This pin joins a drone's folding arm to its body: it passes two lugs, each 7.5 mm thick and rounded to 11 mm across, whose outer faces lie at 0 and 35 mm below the datum, and between them the arm's two bronze bushes. All bores are 5 mm, and under the lower lug come a conical washer, 4.3 mm in the bore and 1.2 mm high when fitted, and an M4 lock nut 5 mm high, which must draw the lugs onto the bushes to set the hinge's drag. The arm swings up to 136° by hand and pulls sideways on the pin with up to 1.1 kN, outdoors in rain; dealers must be able to hold the pin while they set the nut, and 1,200 are needed a year.

Bending decides the material. With 550 N at each lug and about 8.5 mm between the middles of lug and bush, a 4.96 mm shank sees 550 × 8.5 / 12 = 390 MPa. Soft stainless would bend, so I turn the pin from 420, harden it to 50 HRC and grind the shank. The diameter leaves 0.04 mm of play in the bores.

The shank is 34.5 mm long and so ends 0.5 mm inside the lower lug. If it came through, the nut would tighten against the pin and never draw the lugs together. A relief 3 mm in diameter lets the M4 thread run out cleanly. The tail reaches 7.3 mm past the lug, 1.1 mm more than washer and nut need, so the nut's locking insert is fully engaged.

The head is 10.5 mm across, just inside the lug's outline, and 2.5 mm high, with a 1.2 mm screwdriver slot. A centre hole in the tail supports the slender shank during turning.

CAD program (OpenSCAD, mm):

```openscad
// Hinge pin.

$fn = 96;
eps = 0.01;

SMALL_LEAD_IN = 0.3;
CENTRE_HOLE = 2;
BLOCK_H = 35;
PIN_D = 5;
PIN_HEAD = 10.5;
PIN_HEAD_H = 2.5;
PIN_PLAY = 0.04;
PIN_SLOT = [1.2, 1.2];
PIN_SHANK = 34.5;  // the shank ends inside the lug, so that the M4 lock nut draws the fork on the bushes: 1.3 N m of drag keeps a folded arm folded
PIN_TAIL = 7.3;
PIN_RELIEF = [3, 1.1];

// The corners of the tailstock's hole in an end that looks down.
function centre_hole(z) = [[0, z + CENTRE_HOLE / 2 / tan(30)], [CENTRE_HOLE / 2, z]];

PIN_R = (PIN_D - PIN_PLAY) / 2;
PIN_END = -BLOCK_H - PIN_TAIL;
PIN_PROFILE = [
    [4 / 2 - 0.4, PIN_END],
    [4 / 2, PIN_END + 0.4],
    // the thread's relief
    [4 / 2, -PIN_SHANK - PIN_RELIEF[1]],
    [PIN_RELIEF[0] / 2, -PIN_SHANK - PIN_RELIEF[1]],
    [PIN_RELIEF[0] / 2, -PIN_SHANK],
    [PIN_R - SMALL_LEAD_IN, -PIN_SHANK],
    [PIN_R, SMALL_LEAD_IN - PIN_SHANK],
    [PIN_R, 0],
    [PIN_HEAD / 2, 0],
    [PIN_HEAD / 2, PIN_HEAD_H - 0.6],
    [PIN_HEAD / 2 - 0.6, PIN_HEAD_H]
];

module pin() {
    difference() {
        rotate_extrude()
            polygon(concat(centre_hole(PIN_END), PIN_PROFILE, [[0, PIN_HEAD_H]]));
        translate([-(PIN_HEAD + 1) / 2, -PIN_SLOT[0] / 2, PIN_HEAD_H - PIN_SLOT[1]])
            cube([PIN_HEAD + 1, PIN_SLOT[0], PIN_SLOT[1] + eps]);
    }
}

pin();
```
